A service robot carries a slide-in battery that staff pull out backward. This part keeps the pack from lifting or shifting sideways, and two of them are used along its length.

- Pack: 170 mm wide, 110 high, 5 kg, edges rounded by 6. It must slide through by hand.
- Datum: the middle of the pack's underside. Flat seats lie level with it on both sides, with an M5 thread 102 mm to each side.
- A shelf lies 120 mm above the datum.
- Worst load: the robot lies on its side, and each part holds half the pack, 25 N.
- Dry, indoors.
- 400 a year.

The part must hold the pack on three sides yet let it slide, so it is a bridge with two feet. It is laser-cut from 2 mm DC01 and bent four times; no tool is needed for 400 a year. Zinc plating is enough indoors.

The inside is 171 wide and 110.5 high, which leaves 0.5 mm at each side and above. The inner bend radius of 2 clears the pack's rounded edges. The top reaches 112.5, under the shelf at 120.

The strap is 30 wide. If one leg takes the 25 N alone at half height, the moment is 25 × 55 = 1,375 N mm. At the 5.5 mm screw hole that gives 1,375 / (24.5 × 2²/6) = 84 MPa, below the steel's yield of at least 140. The feet end 10 mm beyond the screws.

The part in build123d (millimetres):

```python
"""Battery strap."""

from build123d import *

BATTERY = (170, 260, 110)
BATTERY_PLAY = 0.5
STRAP_T = 2
STRAP_W = 30
STRAP_X = 102
CLEAR = {3: 3.4, 4: 4.5, 5: 5.5, 6: 6.6, 8: 9}


def pair(x, y):
    return [(-x, y), (x, y)]


def bent(t, *points):
    """The section of a bent sheet: points run along one face, the metal lies to their left, and bends have the inside radius t."""
    points = [Vector(p) for p in points]
    ways = [(b - a).normalized() for a, b in zip(points, points[1:])]
    lefts = [Vector(-w.Y, w.X) * t for w in ways]
    other = [p + shift for p, shift in zip(points, [lefts[0], *(a + b for a, b in zip(lefts, lefts[1:])), lefts[-1]])]
    with BuildSketch() as section:
        with BuildLine():
            Polyline(*points, *other[::-1], close=True)
        make_face()
        for k in range(1, len(points) - 1):
            inner, outer = (other[k], points[k])[:: 1 if ways[k - 1].cross(ways[k]).Z > 0 else -1]
            fillet(section.vertices().sort_by_distance(outer)[0], 2 * t)
            fillet(section.vertices().sort_by_distance(inner)[0], t)
    return section.sketch


x, foot, high = BATTERY[0] / 2 + BATTERY_PLAY, STRAP_X + 10, BATTERY[2] + BATTERY_PLAY
section = Plane.XZ * bent(STRAP_T, (-foot, 0), (-x, 0), (-x, high), (x, high), (x, 0), (foot, 0))
with BuildPart() as strap:
    extrude(section, amount=STRAP_W / 2, both=True)
    with Locations(*pair(STRAP_X, 0)):
        Hole(CLEAR[5] / 2, STRAP_T)

result = strap.part
```
